- Gives a gas tap's lever a visible stop at shut, beside the tap's own inner stops.
- Datum: the stem's axis, at the body's front flat.
- Body: upright hexagon, 21 mm across flats, from 22 mm below the stem to 17 mm above. Its side corners are 12.1 mm from the axis and 10.5 mm behind the flat.
- An M12 × 1 neck projects 5 mm from the flat and takes a nut 3 mm thick.
- Lever: 10 mm wide and 27 mm long, moving between 10.5 and 18.5 mm in front of the flat. It points down when open and level to the left when shut.
- A finger may press its end with 50 N.
- Warm kitchen air, wiped clean.
- 1,500 a year.

Sheet 1.5 mm thick leaves room for the nut on the 5 mm neck. Stainless 304 needs no paint where a hand and a cloth reach it. The plate is laser-cut with a 12.3 mm hole and folded twice.

The stop mustn't turn with the lever. On the right a leg folds back 14.5 mm, past the body's corner and 0.4 mm clear of it. It runs 37.5 mm up the body, so the plate can turn only about a degree before the leg touches.

On the left a lip folds forward, its outer face 22 mm from the stem. Above the lever's shut position it stands 13.5 mm out and overlaps the lever by 3 mm. From 5 mm above the axis downward it is stepped back to 9.5 mm, so the lever swings past and lands under the step when level. A finger's 50 N becomes about 64 N there, taken edgewise by the sheet.

The part in FreeCAD (millimetres):

```python
"""Tap plate. The leg lies beside the tap's body; the lever stops on the step of the lip when the tap is shut."""

import FreeCAD as App
import Part
from FreeCAD import Vector

NECK_THREAD = (12, 1)
LEVER_W = 10
STOP_T, STOP_LEFT, STOP_RIGHT, STOP_UP, STOP_DOWN, STOP_LEG, STOP_LIP = 1.5, 22, 14, 16.5, 21, 16, 13.5
STOP_LIP_DOWN, STOP_NOTCH, STOP_CORNER, STOP_HOLE = 5, 4, 16, NECK_THREAD[0] + 0.3

r_in, r_out = STOP_T, 2 * STOP_T  # sheet bent to an inside radius of its thickness


def bend(start, end, centre):
    radius = (start - centre).Length
    middle = centre + ((start + end) * 0.5 - centre).normalize() * radius
    return Part.Arc(start, middle, end).toShape()


points = [
    Vector(x, y, -STOP_DOWN)
    for x, y in [
        (-STOP_LEFT, -STOP_LIP),
        (-STOP_LEFT, -r_out),
        (r_out - STOP_LEFT, 0),
        (STOP_RIGHT - STOP_T - r_in, 0),
        (STOP_RIGHT - STOP_T, r_in),
        (STOP_RIGHT - STOP_T, STOP_LEG - STOP_T),
        (STOP_RIGHT, STOP_LEG - STOP_T),
        (STOP_RIGHT, r_out - STOP_T),
        (STOP_RIGHT - r_out, -STOP_T),
        (STOP_T - STOP_LEFT + r_in, -STOP_T),
        (STOP_T - STOP_LEFT, -STOP_T - r_in),
        (STOP_T - STOP_LEFT, -STOP_LIP),
    ]
]
lip_bend = Vector(r_out - STOP_LEFT, -r_out, -STOP_DOWN)
leg_bend = Vector(STOP_RIGHT - r_out, r_in, -STOP_DOWN)

profile = Part.Wire([
    Part.makeLine(points[0], points[1]),
    bend(points[1], points[2], lip_bend),
    Part.makeLine(points[2], points[3]),
    bend(points[3], points[4], leg_bend),
    Part.makeLine(points[4], points[5]),
    Part.makeLine(points[5], points[6]),
    Part.makeLine(points[6], points[7]),
    bend(points[7], points[8], leg_bend),
    Part.makeLine(points[8], points[9]),
    bend(points[9], points[10], lip_bend),
    Part.makeLine(points[10], points[11]),
    Part.makeLine(points[11], points[0]),
])
plate = Part.Face(profile).extrude(Vector(0, 0, STOP_UP + STOP_DOWN))

corner = Part.Face(Part.makePolygon([
    Vector(-STOP_LEFT, -STOP_LIP, -STOP_LIP_DOWN),
    Vector(-STOP_LEFT, -STOP_LIP, -STOP_DOWN),
    Vector(2 * STOP_T - STOP_LEFT + STOP_CORNER, -STOP_LIP, -STOP_DOWN),
    Vector(2 * STOP_T - STOP_LEFT, -STOP_LIP, -STOP_LIP_DOWN),
    Vector(-STOP_LEFT, -STOP_LIP, -STOP_LIP_DOWN),
])).extrude(Vector(0, 2 * STOP_LIP, 0))
hole = Part.makeCylinder(STOP_HOLE / 2, 2 * STOP_LIP, Vector(0, -STOP_LIP, 0), Vector(0, 1, 0))

# a step that lets the lever turn 90 degrees
step = Part.makeBox(
    2 * STOP_T, 2 * STOP_NOTCH, STOP_UP,
    Vector(-STOP_T / 2 - STOP_LEFT, -STOP_LIP - STOP_NOTCH, LEVER_W / 2 - STOP_UP),
)

result = plate.cut(corner).cut(hole).cut(step)
Part.show(result)
```
